A servo motor's stator is a 22 mm pack of 0.5 mm sheets, and this sheet closes its rear end, lying on a neighbour whose six round pegs, 1.22 mm across and 0.25 high, stand at a radius of 25.8 mm, at 30° and every 60° on from the middle of a tooth. The pack sits in a 55 mm housing bore with 0.09 mm of interference, surrounds a 35.2 mm rotor with ten poles, and carries a coil on each of twelve teeth, laid by a 1.3 mm needle; a plastic end plate lies flat on this sheet and is located by three 1.15 mm pegs at the same radius, at 0°, 120° and 240°, whose exact radius varies with shrinkage. Packs must come apart from one another as they leave the press, at 20,000 a year.

The sheet closes the magnetic path like the rest of the pack, but nothing may stand out of its rear face. It is stamped from 0.5 mm M400-50A.

Its six interlock holes of 1.2 mm go right through. They grip the neighbour's pegs by 0.02 mm, and with no pegs of its own the sheet cannot lock onto the next pack.

The outside is 55.09 mm for the shrink fit, and the 36 mm bore leaves 0.4 mm round the rotor. The teeth are 4.2 mm wide. The yoke is about 2 mm at its thinnest, close to half a tooth, because a tooth's flux splits two ways there. Slot mouths of 2 mm pass the needle.

Six radial slots, 1.2 x 1.5 mm, lie behind the teeth between the interlocks. Three take the end plate's pegs, and their length absorbs the plastic's shrinkage while their sides keep it centred.

CAD program (FreeCAD, mm):

```python
"""Stator end sheet."""

import math
import FreeCAD as App
import Part
from FreeCAD import Vector

STATOR_D = 55
SHRINK_FIT = 0.09  # 0.05 is left when the motor is hot
SHEET_T = 0.5
LOCK_D = 1.2
SLOTS = 12
PAIRS = SLOTS // 2
STATOR_BORE, TOOTH_W, TOOTH_TIP, TOOTH_ROOT, SLOT_MOUTH = 36, 4.2, 19, 24.7, 2
YOKE_LOCK_R = 25.8  # behind the teeth, in turn an interlock and a slot for the insulator's peg
PEG_SLOT_L = 1.5  # radial: three pegs centre and clock an insulator, however it has shrunk

Z = Vector(0, 0, 1)


def tan(degrees):
    return math.tan(math.radians(degrees))


def turned(point, degrees):
    c, s = math.cos(math.radians(degrees)), math.sin(math.radians(degrees))
    return point[0] * c - point[1] * s, point[0] * s + point[1] * c


def around(point, count, first=0):
    return [turned(point, first + k * 360 / count) for k in range(count)]


YOKE_LOCKS = around((YOKE_LOCK_R, 0), PAIRS, 360 / SLOTS)


def slot_corners():
    """The slot that follows the tooth on x, from inside the bore round to inside the bore."""
    half = 180 / SLOTS
    lip = lambda x: (x, x * tan(half) - SLOT_MOUTH / 2 / math.cos(math.radians(half)))
    root, flank = TOOTH_ROOT, TOOTH_W / 2
    side = [lip(STATOR_BORE / 2 - 2), lip(TOOTH_TIP), (TOOTH_TIP, flank), (root, flank)]
    return [*side, (root, root * tan(half)), *[turned((x, -y), 2 * half) for x, y in side[::-1]]]


def winding_slot():
    points = [Vector(x, y, 0) for x, y in slot_corners()]
    return Part.Face(Part.makePolygon(points + points[:1])).extrude(Z * SHEET_T)


def peg_slot():
    r = LOCK_D / 2
    x1 = YOKE_LOCK_R - PEG_SLOT_L / 2 + r
    x2 = YOKE_LOCK_R + PEG_SLOT_L / 2 - r
    outline = Part.Wire([
        Part.LineSegment(Vector(x1, -r, 0), Vector(x2, -r, 0)).toShape(),
        Part.Arc(Vector(x2, -r, 0), Vector(x2 + r, 0, 0), Vector(x2, r, 0)).toShape(),
        Part.LineSegment(Vector(x2, r, 0), Vector(x1, r, 0)).toShape(),
        Part.Arc(Vector(x1, r, 0), Vector(x1 - r, 0, 0), Vector(x1, -r, 0)).toShape(),
    ])
    return Part.Face(outline).extrude(Z * SHEET_T)


def polar(shape, count):
    return [shape.rotated(Vector(0, 0, 0), Z, k * 360 / count) for k in range(count)]


# the bore's seam is turned into a slot mouth, so that every tooth tip is one face
bore = Part.makeCylinder(STATOR_BORE / 2, SHEET_T).rotated(Vector(0, 0, 0), Z, 180 / SLOTS)
locks = [Part.makeCylinder(LOCK_D / 2, SHEET_T, Vector(x, y, 0)) for x, y in YOKE_LOCKS]

sheet = Part.makeCylinder((STATOR_D + SHRINK_FIT) / 2, SHEET_T).cut(bore)
sheet = sheet.cut(polar(winding_slot(), SLOTS))
sheet = sheet.cut(polar(peg_slot(), PAIRS) + locks)

result = sheet
Part.show(result)
```
